Each slot of a servo motor's stator holds the sides of two coils that belong to different phases, with up to 460 V between them. This piece closes the slot towards the rotor after winding, and keeps the two coils apart. The slot lies between teeth 5.8 mm wide at 30 degrees to each other, and its insulation takes 0.25 mm off each wall. Measured along a tooth from the axis, the shoe's root is at 21.8 mm, the wire starts at 23.2 mm and ends at 35 mm. A lane 2 mm wide runs between the coils. The core is 76 mm long; the coils turn round its ends and reach up to 9 mm beyond them. The winding may run at 140 °C, and 120,000 pieces are needed a year.

The section is constant and the heat is high, so this is an extruded PPSU profile, cut to length and pushed in from one end.

It is a T. The head is 1.2 mm thick and spans the slot just under the wire, with 0.04 mm of play to the liner and to the coils. The tooth shoes keep it from falling towards the rotor. The web stands in the lane between the coils. At 1 mm thick it leaves 0.5 mm on each side, so it slides past turns that bulge a little, and it reaches almost to the slot's floor.

The piece is 90 mm long and stands 7 mm out of the core at each end. The coils leave the slot side by side, so the web has to go on parting them where they begin to turn. Small radii on the edges protect the enamel.

The model, in FreeCAD:

```python
"""Slot wedge."""

import FreeCAD as App
import Part
from FreeCAD import Vector
from math import cos, radians, sin, tan

TEETH = 12
HALF_PITCH = 180 / TEETH
TOOTH_W = 5.8
SLOT_FLOOR = 35.25
LINER_T = 0.2
LINER_PLAY = 0.05
LINER_ROOM = LINER_T + LINER_PLAY
WEDGE_L, WEDGE_HEAD, WEDGE_WEB, WEDGE_PLAY = 90, 1.2, 1, 0.04
COIL_FROM = 23.2
COIL_TO = SLOT_FLOOR - LINER_ROOM


def turned_by(x, y, angle):
    return x * cos(radians(angle)) - y * sin(radians(angle)), x * sin(radians(angle)) + y * cos(radians(angle))


def outline(corners):
    """A face through corners (x, y), or (x, y, radius) where they are rounded."""
    points = [Vector(corner[0], corner[1], 0) for corner in corners]
    edges, ends = [], []
    for i, (x, y, *radius) in enumerate(corners):
        point = points[i]
        if not radius:
            ends.append((point, point))
            continue
        r = radius[0]
        back = (points[i - 1] - point).normalize()
        ahead = (points[(i + 1) % len(points)] - point).normalize()
        half = back.getAngle(ahead) / 2
        start, end = point + back * (r / tan(half)), point + ahead * (r / tan(half))
        middle = point + (back + ahead).normalize() * (r / sin(half) - r)
        edges.append(Part.Arc(start, middle, end).toShape())
        ends.append((start, end))
    for i in range(len(ends)):
        edges.append(Part.LineSegment(ends[i - 1][1], ends[i][0]).toShape())
    return Part.Face(Part.Wire(Part.sortEdges(edges)[0]))


def on_flank(along, inset=0):
    """A point of the slot about +x: so far along the tooth, and inset from its flank."""
    return turned_by(along, -TOOTH_W / 2 - inset, HALF_PITCH)


def slot_middle(along):
    return along / cos(radians(HALF_PITCH)), 0


def wedge_plan():
    """The head shuts the slot under both coils; the web stands in the lane between them."""
    inset, top = LINER_ROOM + WEDGE_PLAY, COIL_FROM - WEDGE_PLAY
    crook, tip = [slot_middle(along)[0] - WEDGE_WEB / 2 * tan(radians(HALF_PITCH)) for along in (top, COIL_TO - 0.1)]
    side = [slot_middle(top - WEDGE_HEAD), (*on_flank(top - WEDGE_HEAD, inset), 0.2), (*on_flank(top, inset), 0.2), (crook, WEDGE_WEB / 2, 0.2), (tip, WEDGE_WEB / 2, 0.4)]
    return outline(side + [(x, -y, *radius) for x, y, *radius in reversed(side[1:])])


wedge = wedge_plan().extrude(Vector(0, 0, WEDGE_L))

result = wedge
Part.show(result)
```
